Liquid leaves a reagent dispenser through this tube, which lies in a stiff sleeve and can be replaced. Lengths run along its centre line from its rear end, which presses into a 5.8 mm socket 5.6 mm deep: a 6 x 1 mm O-ring sits in a 7.6 mm bore at 8.3 mm, a ferrule of 6.1 mm bore grips it from 9 to 16.5 mm, and the sleeve, which widens to 6.7 mm inside, then runs straight to 94 mm, turns down 70° on a 28 mm radius and ends 12 mm later. Past the sleeve a cap grips the bare tube on its first 2 mm, and a nozzle with a 4 mm shank and a 4.2 mm band is pressed into the end; water and ethanol at 15 to 40 °C, at most 1.3 bar, 10,000 tubes a year.

O-ring and ferrule call for 6 mm outside and the nozzle for 4 mm inside, so stock tube with a 1 mm wall fits. At 1.3 bar its hoop stress is 0.13 x 2 / 1 = 0.26 N/mm². FEP resists both liquids, can be bent hot, and is soft enough to press into the socket.

The tube follows the sleeve: 94 mm straight, 70° at 28 mm radius, then 15 mm straight. It therefore stands 3 mm out of the sleeve for the cap. The radius is over four times the tube's diameter, which helps to keep the bore open in the bend.

The rear end needs care. In its seat the O-ring leaves only a 5.6 mm opening, and a square 6 mm end could cut it. A taper of 20° over 1.2 mm brings the nose down to 5.1 mm, so it slides under the ring and then starts into the tight socket. The taper is milled after bending.

CAD program (CadQuery, mm):

```python
"""Discharge tube. Its rear end is tapered to pass the O-ring, and lies at x = 75: x runs from the dispenser's upright axis"""

from math import cos, radians, sin, tan
import cadquery as cq

PLUG_X = 67
BLOCK_FRONT = 8
TUBE_D = 6
TUBE_WALL = 1
LEAD_IN, LEAD_IN_ANGLE = 1.2, 20  # on the discharge tube, for its O-ring (ISO 3601-2)
BEND_X = 169
BEND_R = 28
BEND_ANGLE = 70
TIP_END = 15
TUBE_X = PLUG_X + BLOCK_FRONT
BEND_END = (
    BEND_X + BEND_R * sin(radians(BEND_ANGLE)),
    BEND_R * (cos(radians(BEND_ANGLE)) - 1),
)


def spout_path(start, end):
    """The centre line of the discharge tube, from x = start to end beyond the bend."""
    path = (
        cq.Workplane("XZ")
        .moveTo(start, 0)
        .lineTo(BEND_X, 0)
        .tangentArcPoint(BEND_END, relative=False)
    )
    if end:
        path = path.polarLine(end, -BEND_ANGLE)
    return path.wire()


r = TUBE_D / 2
tube = (
    cq.Workplane("YZ", origin=(TUBE_X, 0, 0))
    .circle(r)
    .circle(r - TUBE_WALL)
    .sweep(spout_path(TUBE_X, TIP_END))
)

# the lead-in's cutter runs on past the outside of the tube
depth = LEAD_IN * tan(radians(LEAD_IN_ANGLE))
lead_in = (
    cq.Workplane("XZ")
    .polyline([(TUBE_X, r - depth), (TUBE_X + 2 * LEAD_IN, r + depth), (TUBE_X, r + depth)])
    .close()
    .revolve(360, (0, 0, 0), (1, 0, 0))
)

result = tube.cut(lead_in)
```
